This beam carries a guide rail along a saw's wall. 120 a year; our mill takes 3 m. Datum: x outboard from its middle, y along the wall, z from its underside.

- Ends: y -2450 and 318; the next length starts at 322.
- Below: M20 levelling bolts at x ±55, y -2428, -1600, -960, -320, 320. M16 hold-down screws at x ±60, y -2353, -1525, -885, -245, 245, driven from above. Under each pair of these a packer, 160 x 50 and 20 thick, ground to fit once the beam is level.
- Top, z 195: rail at x 35, M8 every 80 from y -2360 to 280; rack from x -80 to -50; end stop, M10 at x -22, y -2376 and -2350; cover roller, M6 at x ±66, y -2385.
- Sides, x ±80: guards, M8 at z 182.5, y -2250, -1350, -450.
- Inboard: button box, M4 at y -1790, z 42.5 and 152.5.

Two blocks, 684 apart, press 10 kN each. Wet.

Long, stiff and full of seats: that suits a sand casting in grey iron, milled on four sides, ground on top and drilled in a jig. At 2,768 long it fits the mill.

The section is an I, 160 x 195, with 25 mm flanges and a 22 mm web. Cross ribs 44 thick stand over every pair of levelling bolts, so the bolts push on solid iron, and one more stands at y -2240. The last rib is shared with the next length, which leaves 20 mm of it here.

The longest span between bolts is 828. With 10 kN at its middle the stress is 3 MPa and the sag 10,000 x 828³ / (48 x 110,000 x 64.7e6) = 0.02 mm. The rail lies 35 off the web's middle, so a block also bends the web sideways. Spread over 150 mm, with no help from the ribs, that is 10,000 x 35 / (150 x 22² / 6) = 29 MPa, a seventh of the 200 MPa at which a plain grey iron breaks.

The hold-down screws clamp the lower flange through 17.5 mm holes. Above each is a 26 mm hole in the top flange, which lets the 24 mm head and its key through. The cutter goes on down to face a seat at least 2 deep in the lower flange, since the cast face there is rough and slopes 1° with the pockets' draft. The seat leaves the head 1 mm all round, more than the 0.75 that the screw can shift in its hole; 25 would leave only 0.5. The screws are tightened before the rack and rail go on, since the rack covers the inboard holes, all but the one at y -2353, and the rail laps the outboard ones by 5 mm. The pockets have 8 mm fillets for the foundry.

The pockets are 69 deep, and straight walls would tear the sand as the pattern is drawn. So the walls have 1° of draft, opening outward. Flanges and ribs have their stated thickness at the beam's sides, and each pocket wall stands 1.2 further in at the web.

CAD program (build123d, mm):

```python
"""Rail beam."""

import math
from functools import reduce
from itertools import product as combinations
from operator import mul
from build123d import *

def pair(v):
    return [-v, v]


def row(count, pitch):
    return [(k - (count - 1) / 2) * pitch for k in range(count)]


def spots(x=0, y=0, z=0):
    """A place for each combination of the coordinates; each is a number or a list."""
    return [Pos(*p) for p in combinations(*(v if isinstance(v, list) else [v] for v in (x, y, z)))]


DOWN = Rot(180, 0, 0)
RIGHT = Rot(0, 90, 0)
QUARTER, ABOUT = Rot(0, 0, 90), Rot(0, 0, 180)
BOTH_WAYS = [ABOUT, Rot(0, 0, 0)]
HANGING = (Align.CENTER, Align.CENTER, Align.MAX)
CLEARANCE = {4: 4.5, 6: 6.6, 8: 9, 10: 11, 12: 13.5, 16: 17.5, 20: 22}  # ISO 273, medium
RAIL_BEAM_L = 4900
RAIL_BEAM_W = 160
RAIL_BEAM_H = 195
RAIL_FLANGE = 25
RAIL_WEB = 22
RAIL_RIB = 44
RAIL_DRAFT = 1  # degrees, on the pockets' walls; flanges and ribs are measured at the beam's sides
RAIL_RIB_Y = sorted([*row(8, 640), *pair((RAIL_BEAM_L - RAIL_RIB) / 2)])
JACK_Y = [RAIL_RIB_Y[0], *RAIL_RIB_Y[2:-2], RAIL_RIB_Y[-1]]
JOINT_Y, JOINT_GAP = JACK_Y[4], 4  # each beam is two lengths that meet in a rib, to suit the gantry mill
HOLD_DOWN_X = 60
HOLD_DOWN_OFFSET = 75
HOLD_DOWN_Y = sorted([*(y - math.copysign(HOLD_DOWN_OFFSET, y) for y in JACK_Y), JOINT_Y + HOLD_DOWN_OFFSET])
HOLD_DOWNS = spots(pair(HOLD_DOWN_X), HOLD_DOWN_Y)
ACCESS_D = 26  # lets an M16 cap screw and its driver through, and seats its head
SPOT_DEPTH = 2  # the seat is cut through the cast skin
GUARD_SCREW_Z = 12.5
GUARD_SCREWS = row(6, 900)
Y_STOP_Y = 2310
STOP_SCREWS = spots(0, [40, 66])
BUFFER_X = -22
STATION_Y, STATION = -1790, (200, 96, 75)  # push buttons for the table
RAIL_PITCH = 80
Y_RAIL_L = 4760
Y_RAIL_X = 35
X_RAIL_L = 4560
RAIL_HOLES = {length: row(math.ceil(length / RAIL_PITCH), RAIL_PITCH) for length in (Y_RAIL_L, X_RAIL_L)}
ROLLER_L = 55
ROLLER_EAR = 20
ROLLER_SCREWS = spots(-ROLLER_EAR / 2, pair(66))
DEVICE_EAR = 14
Y_STOPS = [Pos(BUFFER_X, y) * turn for y, turn in zip(pair(Y_STOP_Y), BOTH_WAYS)]
Y_ROLLERS = [QUARTER * turn * Pos(RAIL_BEAM_L / 2 - ROLLER_L) for turn in BOTH_WAYS]
STATION_AT = Pos(-RAIL_WEB / 2, STATION_Y, RAIL_BEAM_H / 2) * ABOUT * Plane.YZ.location


def places(*levels):
    """Every chain of one place from each level; a level is a place or a list of places."""
    return [reduce(mul, chain, Location()) for chain in combinations(*(v if isinstance(v, list) else [v] for v in levels))]


def holes(d, depth, *levels):
    """Holes that run from each place along its -z."""
    with Locations(*places(*levels)):
        Cylinder(d / 2, depth, align=HANGING, mode=Mode.SUBTRACT)


def tapped(thread, *levels):
    holes(thread, 2.5 * thread, *levels)


def ears(size):
    """The two screw holes of a device with a flat foot."""
    return spots(0, pair((size[1] + DEVICE_EAR) / 2))


LONG_BEAM = (-RAIL_BEAM_L / 2, JOINT_Y - JOINT_GAP / 2)


def rail_beam_casting(start, end, stock=0):
    """A length of I-section with cross ribs; stock lies on the top, the underside and both sides."""
    draft = math.tan(math.radians(RAIL_DRAFT))
    lost, flare = RAIL_BEAM_W * draft, (RAIL_WEB + RAIL_BEAM_W) * draft
    with BuildPart() as beam:
        with Locations((0, (start + end) / 2, RAIL_BEAM_H / 2)):
            Box(RAIL_BEAM_W + 2 * stock, end - start, RAIL_BEAM_H + 2 * stock)
        with BuildPart(mode=Mode.SUBTRACT) as pockets:
            for near, far in zip(RAIL_RIB_Y, RAIL_RIB_Y[1:]):
                length, high = far - near - RAIL_RIB + flare, RAIL_BEAM_H - 2 * RAIL_FLANGE + flare
                with Locations(*places(Pos(0, (near + far) / 2, RAIL_BEAM_H / 2), BOTH_WAYS, Pos((RAIL_WEB + RAIL_BEAM_W) / 2), QUARTER)):
                    Wedge(length, RAIL_BEAM_W, high, lost, lost, length - lost, high - lost)  # narrows toward the web
            fillet(pockets.edges(), 8)
    return beam.part


def rail_beam_length(start, end):
    top = Pos(0, 0, RAIL_BEAM_H)
    with BuildPart() as beam:
        add(rail_beam_casting(start, end))
        tapped(8, top, spots(Y_RAIL_X, RAIL_HOLES[Y_RAIL_L]))
        tapped(10, top, Y_STOPS, STOP_SCREWS)
        tapped(6, top, Y_ROLLERS, ROLLER_SCREWS)
        tapped(8, top, BOTH_WAYS, spots(RAIL_BEAM_W / 2, GUARD_SCREWS, -GUARD_SCREW_Z), RIGHT)
        holes(ACCESS_D, RAIL_BEAM_H - RAIL_FLANGE + SPOT_DEPTH, top, HOLD_DOWNS)  # on into the lower flange, to seat the heads
        holes(CLEARANCE[16], RAIL_FLANGE, HOLD_DOWNS, DOWN)
        tapped(4, STATION_AT, ears(STATION))
    return beam.part


result = rail_beam_length(*LONG_BEAM)
```
